- Leads filtered solvent from a filter's outlet down to a valve block, inside a measuring head that counts particles from 4 µm.
- Both neighbours have compression sockets for 6 mm pipe. The sockets face each other on one vertical axis, and their floors are 201 mm apart.
- Flow: up to 25 ml/min of petroleum solvent.
- Pressure: 0.5 bar in use, 3 bar at worst.
- The head travels on a robot at up to 12 m/s².
- Nothing may be shed into the solvent, as no fine filter follows before the valve.
- 20 a year.

Cleanliness decides the material here, not strength. Drawn 316 tube resists the solvent and sheds nothing once it is deburred and passivated. A soft hose would need support inside the compression ferrules and could swing as the head moves.

The sockets set the outside at 6 mm and the length at 201 mm, so the pipe is sawn square and left straight. I take a 1 mm wall, which keeps its shape under the ferrules. At 3 bar the hoop stress is only 0.3 x 2 / 1 = 0.6 MPa.

The 4 mm bore is ample: 25 ml/min flows at 417 / 12.6 = 33 mm/s.

The model, in FreeCAD:

```python
"""Down pipe."""

import FreeCAD as App
import Part
from FreeCAD import Vector

PIPE_D = 6
PIPE_WALL = 1
FITTING_SEAT = 8
TEE_Z = 41
TEE_SEAT = 14
MANIFOLD_H = 38
FILTER_PORT_Z = 283

length = FILTER_PORT_Z - TEE_SEAT - TEE_Z - MANIFOLD_H / 2 - FITTING_SEAT

tube = Part.makeCylinder(PIPE_D / 2, length)
bore = Part.makeCylinder(PIPE_D / 2 - PIPE_WALL, length + 2, Vector(0, 0, -1))

result = tube.cut(bore)
Part.show(result)
```
